Each front wheel of a small electric car steers about an upright 12 mm pin, and this part holds that pin at the end of the axle beam, a 31.75 mm wide and 50.8 mm high steel tube that ends 60 mm inboard of the pin's axis. Between its supports turns a knuckle 66.9 mm tall over its bush flanges, through up to 34.5° either way, and a plate on the knuckle rises past the pin's upper end, 14.3 mm from its axis on the wheel side; the pin is a shoulder screw with an 80 mm shoulder and an M10 nut. The wheel's centre is 83 mm outboard and pushes up with 900 N over a bump, in road spray; annual need is six.

A U bent from one 6.35 mm plate gives both supports and the face for the beam without a weld between them. The ears stand 67.5 mm apart, which leaves the knuckle 0.6 mm of play. Over both ears it measures 80.2 mm, so the nut can draw them in by only 0.2 mm before it meets the pin's shoulder.

With an 8 mm inside bend radius, the flat of the back is 51.5 mm high and just takes the 50.8 mm beam. At 40 mm wide it leaves 4 mm each side for the weld.

The ears taper to a 13.5 mm radius round the pin, so the knuckle's plate clears the upper one by 0.8 mm at every angle.

Clamped by the pin, both ears share the lift. At the back's edge 450 N x 56.8 mm and the wheel's tilting couple, 1,011 N x 11.5 mm, add up to 37 N m: 138 MPa in S235. The pin holes are reamed in line after bending.

The part in CadQuery (millimetres):

```python
"""Yoke."""

import math
import cadquery as cq

PLATE = 6.35
PLATE_BEND = 8
YOKE_BACK, YOKE_GAP, YOKE_W, YOKE_TIP = 60, 67.5, 40, 13.5  # grip of an ISO 7379 12 x 80 shoulder screw
PIN_D = 12
YOKE_TAPER = 35

# where the tapered sides touch the round tip and the round shoulders
lean = math.acos((YOKE_W / 2 - YOKE_TIP) / YOKE_TAPER)
tip_x, tip_y = YOKE_TIP * math.cos(lean), YOKE_TIP * math.sin(lean)
side_x, side_y = YOKE_W / 2 * math.cos(lean) - YOKE_TAPER, YOKE_W / 2 * math.sin(lean)

# the space between the arms, rounded to the inside of the bends
gap = (
    cq.Workplane("XY")
    .box(YOKE_BACK + 2 * YOKE_TIP, 2 * YOKE_W, YOKE_GAP, centered=(False, True, True))
    .translate((PLATE - YOKE_BACK, 0, 0))
    .faces("<X")
    .edges("|Y")
    .fillet(PLATE_BEND)
)

yoke = (
    cq.Workplane("XY")
    .moveTo(-YOKE_BACK, -YOKE_W / 2)
    .lineTo(-YOKE_TAPER, -YOKE_W / 2)
    .tangentArcPoint((side_x, -side_y), relative=False)
    .lineTo(tip_x, -tip_y)
    .threePointArc((YOKE_TIP, 0), (tip_x, tip_y))
    .lineTo(side_x, side_y)
    .tangentArcPoint((-YOKE_TAPER, YOKE_W / 2), relative=False)
    .lineTo(-YOKE_BACK, YOKE_W / 2)
    .close()
    .extrude(YOKE_GAP / 2 + PLATE, both=True)
    .faces("<X")
    .edges("|Y")
    .fillet(PLATE_BEND + PLATE)
    .cut(gap)
    .cut(cq.Workplane("XY").circle(PIN_D / 2).extrude(YOKE_GAP, both=True))
)

result = yoke
```
